- Keeps a coiled antenna tape down in its box until a cord is melted, then springs open by 90° and stays clear.
- Datum: a 1 mm hinge pin across the box, 1.8 mm below its rim.
- The box's mouth is 7 mm wide and runs 36 mm forward from the pin. A ledge at its front lies 1.5 mm below the rim.
- The box's rear wall stands 1.8 mm behind the pin.
- A torsion spring on the pin has coils 1.8 mm across and 2.5 mm long, and a 5 mm leg that pushes the lid up.
- A 0.5 mm cord ties the lid 27 mm from the pin.
- Allow 5 N from the tape, midway between pin and cord.
- Four a year; vacuum.

The lid has a slot inside its hinge barrel, is needed four times and bears little, so I have it sintered from PA12.

Its top lies 1.8 mm from the pin's axis. That one size does two jobs: shut, the lid is flush with the rim; open, the same face lies against the rear wall and stops it at 90°. The plate is 1.5 mm thick, to suit the ledge, and 6.3 mm wide, which leaves 0.35 mm a side in the mouth.

Sintered holes come out rough and tight, so the bore is 1.4 mm on a 1 mm pin. A 3 mm slot takes the coils, and runs on to 6 mm from the pin's axis, the last 4.5 mm under a 0.9 mm roof on which the leg pushes. A 1.5 mm eye takes the cord.

With 5 N at mid-span the plate bends with 5 × 27 / 4 = 34 N mm, about 14 MPa.

CAD program (CadQuery, mm):

```python
"""Antenna lid."""

import cadquery as cq

BOX_X = (-7, 33)
LID_AT = (-3, 41.2)
LID_R = 1.5
LID_TOP = 1.8
LID_T = 1.5
LID_W = 6.3
LID_BORE = 1.4
LID_SPRING_WIRE, LID_SPRING_R, LID_SLOT = 0.2, 0.8, (6, 3)
LID_CORD_X = 24
LID_EYE = 1.5

length = BOX_X[1] - LID_AT[0]
leg_top = LID_SPRING_R + LID_SPRING_WIRE / 2

lid = (
    cq.Workplane("XZ")
    .polyline([
        (0, -LID_R),
        (LID_SLOT[0] + 1, -LID_R),
        (LID_SLOT[0] + 1, LID_TOP - LID_T),
        (length, LID_TOP - LID_T),
        (length, LID_TOP),
        (0, LID_TOP),
    ])
    .close()
    .extrude(LID_W / 2, both=True)
)
barrel = cq.Workplane("XZ").circle(LID_R).extrude(LID_W / 2, both=True)
bore = cq.Workplane("XZ").circle(LID_BORE / 2).extrude(LID_W / 2, both=True)

# room for the spring's coils, then for its leg
slot = (
    cq.Workplane("XZ")
    .polyline([
        (-LID_R, -LID_R),
        (LID_SLOT[0], -LID_R),
        (LID_SLOT[0], leg_top),
        (LID_R, leg_top),
        (LID_R, LID_TOP),
        (-LID_R, LID_TOP),
    ])
    .close()
    .extrude(LID_SLOT[1] / 2, both=True)
)

lid = lid.union(barrel).cut(bore).cut(slot)
lid = lid.faces(">Z").workplane(origin=(LID_CORD_X - LID_AT[0], 0, LID_TOP)).hole(LID_EYE, LID_T)

result = lid
```
